Two 6002 bearings sit in a pulley with 20 mm between them, and their inner rings need something solid between them on the 15 mm axle. The inner rings are 20.4 mm outside.

The pulley's bore is 32 mm. Inside it, next to each bearing, is a circlip 1.2 mm thick that reaches in to about 22 mm diameter. The sleeve stands still while the pulley and the circlips turn round it at 800 rpm.

The fitter closes both bearings in first and pushes the axle through afterwards, blind, so the sleeve must not drop out of line in the meantime. It only has to bear the light push of fitting. Two hundred a year will do.

The sleeve is 20 mm long, the same as the gap, so it holds the inner rings at the distance of the outer ones. Its outside is 19 mm, which bears on the inner rings only and passes inside the circlips with about 1.5 mm to spare. The bore is 15.1 mm, a free fit on the axle.

A plain sleeve would drop onto the circlips before the axle is in, 1.5 mm or more out of line, and the chamfers on axle and sleeve don't make up that much. So it has a rib in the middle, 31.6 mm across and 8 mm wide. That leaves 0.2 mm all round: it keeps the sleeve near the centre, and the chamfered axle finds the hole. Once the axle is in, the rib no longer touches the pulley. At 8 mm it also stays well clear of both circlips.

It is turned from free-cutting steel, with the second end done after parting off.

The model, in build123d:

```python
"""Idler sleeve."""

from build123d import *

RING_CHAMFER = 0.3


def oblong(u0, u1, v0, v1, r=0):
    return [(u0, v0, r), (u1, v0, r), (u1, v1, r), (u0, v1, r)]


def bevelled(u0, u1, v0, v1, low, high):
    """A rectangle with chamfers at its lower and upper corners."""
    return [(u0 + low, v0), (u1 - low, v0), (u1, v0 + low), (u1, v1 - high), (u1 - high, v1), (u0 + high, v1), (u0, v1 - high), (u0, v0 + low)]


MAIN_W = 30
AXLE_D, AXLE_HEAD_D = 15, 19  # the axle, and its head, whose diameter the sleeve shares
IDLER_BEARING = (15, 32, 9, 20.4)  # 6002: bore, outside, width, inner ring
PULLEY_L = MAIN_W + 8


def profile(points):
    """A sketch from an outline with corner radii."""
    with BuildSketch() as sketch:
        Polygon(*[p[:2] for p in points], align=None)
        for r in {p[2] for p in points if len(p) > 2 and p[2]}:
            fillet([sketch.vertices().sort_by_distance((*p[:2], 0))[0] for p in points if p[2:] == (r,)], r)
    return sketch.sketch


def turned(points, mode=Mode.ADD, at=Location()):
    """Revolves an outline of (radius, z) about z."""
    revolve(at * (Plane.XZ * profile(points)), Axis.Z.located(at), mode=mode)


def sleeve(bore_d, d, length):
    """The outline of a ring with chamfered edges, from z = 0."""
    return bevelled(bore_d / 2, d / 2, 0, length, RING_CHAMFER, RING_CHAMFER)


IDLER_SLEEVE = (AXLE_D + 0.1, AXLE_HEAD_D, PULLEY_L - 2 * IDLER_BEARING[2])  # between the inner rings
SLEEVE_RIB_D, SLEEVE_RIB_L = IDLER_BEARING[1] - 0.4, 8  # keeps it centred in the pulley until the axle is in

bore_d, d, length = IDLER_SLEEVE
with BuildPart() as ring:
    turned(sleeve(bore_d, d, length))
    turned(oblong(d / 2 - 1, SLEEVE_RIB_D / 2, (length - SLEEVE_RIB_L) / 2, (length + SLEEVE_RIB_L) / 2))
    chamfer(ring.edges().filter_by(GeomType.CIRCLE).group_by(SortBy.RADIUS)[-1], RING_CHAMFER)

result = ring.part
```
